Please design the lamination for our servo motor's stator; we need 1,440,000 a year. The stack is also the outside of the motor, so the outline is 55 mm square with corners notched to 35.4 mm flats, flush with the end castings.

Inside turns a six-pole magnet rotor, 29.2 mm across, at up to 10,000 rpm; it needs 0.4 mm of air and puts about 0.8 T in the gap. There are nine coils, one to a tooth, of 70 turns at 0.42 mm over the enamel. They are wound through the slot mouths by a needle that needs 1.9 mm. Allow 0.25 mm of lining, a 0.4 mm wedge and 0.8 mm between coils.

From the centre, (across, up): M3 screws pass at (-24, 14) and its quarter turns. Spring pins of 3 mm grip at (24, 14) and (-24, -14). Insulator pegs of 1.5 mm enter at radius 22.3, at 90°, 210° and 330°.

At 10,000 rpm six poles give 500 Hz, so the iron must be thin and insulated. I take varnished M400-50A at 0.5 mm, punched in a progressive die that the quantity easily pays for.

The bore is 30 mm, for 0.4 mm of air. Each tooth gathers the flux of 10.5 mm of bore: 0.8 x 10.5 / 5.2 = 1.6 T in a tooth 5.2 mm wide, which is close to what the steel carries well. The fluxes of neighbouring teeth are a third of a cycle apart, so the yoke behind a slot carries at most 1/√3, or 0.58, of a tooth's flux, and 0.58 x 5.2 = 3.0 mm of yoke would do; the narrowest place behind a slot, at a screw hole, has 3.7 mm.

The slots run from radius 15.8 to 21 mm beside the teeth, and to 22.3 mm midway between them, and leave about 15 mm² for a coil side that needs 12.3. Tooth tips 8.4 mm wide leave a mouth of just under 2 mm for the needle. The screw holes are 3.4 mm and the peg holes 1.7 mm, both with play. The pin holes are 3.0 mm, so that the pins bite the bare edges and earth every sheet.

The part in build123d (millimetres):

```python
"""Stator sheet."""

from math import cos, radians, sin
from build123d import *

CLEARANCE = {2: 2.4, 2.5: 2.9, 3: 3.4}
SQUARE, FLAT, RELIEF_R, RELIEF_LEAN = 55, 36, 4.5, 0.3
HALF = SQUARE / 2
SHEET_T = 0.5
BOND_AT = (24, 14)
BOND_D = 3
TEETH, FIRST_TOOTH, STATOR_BORE_D = 9, 90, 30
TOOTH_W, SHOE_W, SHOE_R, SLOT_R, SLOT_CORNER_R = 5.2, 8.4, 15.8, 21, 0.5
PEG_R = 22.3
PEG_HOLE_D = 1.7
PEGS = 3
TIE_AT = (-24, 14)


def polar(r, angle):
    return r * cos(radians(angle)), r * sin(radians(angle))


def turned(point, angle):
    """A corner (x, y) or (x, y, radius), turned about the origin."""
    x, y, *radius = point
    c, s = polar(1, angle)
    return (x * c - y * s, x * s + y * c, *radius)


def mirrored(corners):
    """The corners of one side, and back along their mirror image in Y."""
    return [*corners, *[(x, -y, *radius) for x, y, *radius in reversed(corners)]]


def quartered(corners):
    """The corners of the first quadrant, mirrored into the other three."""
    return mirrored([*corners, *[(-x, y, *radius) for x, y, *radius in reversed(corners)]])


def outline(*corners):
    """A closed outline through corners (x, y) or (x, y, radius)."""
    with BuildSketch() as sketch:
        Polygon(*[corner[:2] for corner in corners], align=None)
        for x, y, radius in (corner for corner in corners if len(corner) == 3):
            fillet(sketch.vertices().sort_by_distance((x, y, 0))[0], radius)
    return sketch.sketch


BODY_CORNERS = quartered([(HALF, FLAT / 2 - RELIEF_LEAN, 1), (FLAT / 2, FLAT / 2, RELIEF_R), (FLAT / 2 - RELIEF_LEAN, HALF, 1)])
TIES = [turned(TIE_AT, 90 * k) for k in range(4)]
BONDS = FRONT_BOND, REAR_BOND = [turned(BOND_AT, 180 * k) for k in range(2)]
HALF_SLOT = 180 / TEETH


def slot_corners(inset=0):
    """One slot, along X between two teeth: from its opening round the first tooth to the yoke, and back."""
    shoe, flank, bottom = SHOE_R + inset, TOOTH_W / 2 + inset, SLOT_R - inset
    side = [(SHOE_R - 2.5, SHOE_W / 2), (shoe, SHOE_W / 2), (shoe, flank), (bottom, flank)]
    corners = mirrored([turned(corner, -HALF_SLOT) for corner in side])
    return [*corners[:4], (bottom / cos(radians(HALF_SLOT)), 0), *corners[4:]]


def stator_slot():
    corners = slot_corners()
    return [(*corner, 0.3) if k in (1, 7) else (*corner, SLOT_CORNER_R) if 1 < k < 7 else corner for k, corner in enumerate(corners)]


with BuildPart() as sheet:
    with BuildSketch():
        add(outline(*BODY_CORNERS))
        Circle(STATOR_BORE_D / 2, mode=Mode.SUBTRACT)
        with PolarLocations(0, TEETH, FIRST_TOOTH + HALF_SLOT):
            add(outline(*stator_slot()), mode=Mode.SUBTRACT)
        with PolarLocations(PEG_R, PEGS, FIRST_TOOTH):
            Circle(PEG_HOLE_D / 2, mode=Mode.SUBTRACT)
        with Locations(*TIES):
            Circle(CLEARANCE[3] / 2, mode=Mode.SUBTRACT)
        with Locations(*BONDS):
            Circle(BOND_D / 2, mode=Mode.SUBTRACT)
    extrude(amount=SHEET_T)

result = sheet.part
```
